- A replaceable rub pad on the right flank of a mower's shell, just ahead of the drive wheel, where the machine brushes kerbs and stems.
- Datum: the lower rear fixing hole. The flank is flat here and 3.5 mm thick.
- Holes, 6.9 mm: at the datum; 47 mm above it; 62 mm ahead and 20 mm up.
- Fixed and removed from inside the shell; no fastening may show outside.
- The shell's edge passes 15 mm behind and 14 below the datum, 10 ahead and 21 below, 61 ahead and 9 below, then 92 ahead and 36 above. Behind the datum it rises from the first of these points to 21 behind and 71 above. The pad must stay inside it.
- Sunlight, wet grass, scraping.
- 3,000 a year.

Sun and scraping suggest ASA, coloured through so that scratches don't show another colour. The curved outline and the posts behind it make it an injection moulding, parted at the flat back.

The pad is 4 mm thick and follows the shell's lower edge 2 mm inside it, closing to 0.7 mm at the front tip. At the lower rear corner 1.1 mm is left. The posts have 0.3 mm of play each way in their holes, so with its rear edge 1 mm further back the pad could stand 0.2 mm past the shell's edge there. All but the inner 0.5 mm of its thickness tapers in, by up to about 3.5 mm at the edge, so stems slide over it. On an upright step of half the thickness, stems under 4 mm thick could catch; this one meets only those under 1 mm square on, and they bend. At the front tip the taper slopes at about 45 degrees to the flank; drawn in by only 2 mm, it would stand at 61.

Three posts of 6.2 mm stand 3.2 mm behind the pad, 0.3 mm less than the shell is thick. They drop into the 6.9 mm holes, locate the pad and take the sideways scraping force. Each has a 2.3 mm hole that continues into the pad and stops 1.2 mm under the outer face. A 2.9 x 6.5 screw on a 0.8 mm washer, driven from inside the shell, needs 5.4 mm of the hole's 6 mm, so nothing breaks through.

The posts are short so that the washer squeezes the shell. At the shell's full thickness they would stop it first: a post 0.1 mm too long would leave the pad 0.1 mm loose.

CAD program (FreeCAD, mm):

```python
"""Right skirt, the rub pad. x points ahead, y up and z outward from the shell's outer face; the datum hole is at x 160, y 95."""

import math
import FreeCAD as App
import Part
from FreeCAD import Vector

DRAFT = 1
PIN_DRAFT = 0.5
SMALL_PILOT = 2.3
SHELL_WALL = 3.5
POST_GAP = 0.3  # the posts end short of the washers, so that these squeeze the shell
SKIRT = [(-249, 127), (-225, 131), (-198, 139), (-172, 151), (-146, 169)]
SKIRT_RIM = [(-146, 83), (-170, 76), (-197, 78), (-220, 88), (-237, 107), (-249, 127)]
SKIRT_T, SKIRT_SCREWS = 4, [(-222, 115), (-160, 95), (-160, 142)]


def tan(angle):
    return math.tan(math.radians(angle))


def taper(d, z0, z1, draft=DRAFT):
    """A round of diameter d at z0 that widens by the draft toward z1."""
    length = abs(z1 - z0)
    return Part.makeCone(d / 2, d / 2 + length * tan(draft), length, Vector(0, 0, z0), Vector(0, 0, z1 - z0))


def pilot(d, mouth, end):
    """A cored hole that narrows from its mouth."""
    return taper(d, mouth, end, -PIN_DRAFT)


def spline(points):
    curve = Part.BSplineCurve()
    curve.interpolate(points)
    return curve.toShape()


side = -1

sections = []
for z, inset in ((0, 1), (0.5, 0.998), (SKIRT_T, 0.94)):  # the taper starts low, so that thin stems slide over it too
    top, rim = ([Vector(side * (-190 + inset * (y + 190)), 115 + inset * (h - 115), z) for y, h in edge] for edge in (SKIRT, SKIRT_RIM))
    sections.append(Part.Wire([spline(top), Part.LineSegment(top[-1], rim[0]).toShape(), spline(rim)]))
pad = Part.makeLoft(sections, True, True)

screws = [Vector(side * y, z, 0) for y, z in SKIRT_SCREWS]
pad = pad.fuse([taper(6.2, POST_GAP - SHELL_WALL, 0).translated(at) for at in screws])
pad = pad.cut([pilot(SMALL_PILOT, POST_GAP - SHELL_WALL, SKIRT_T - 1.2).translated(at) for at in screws])

result = pad
Part.show(result)
```
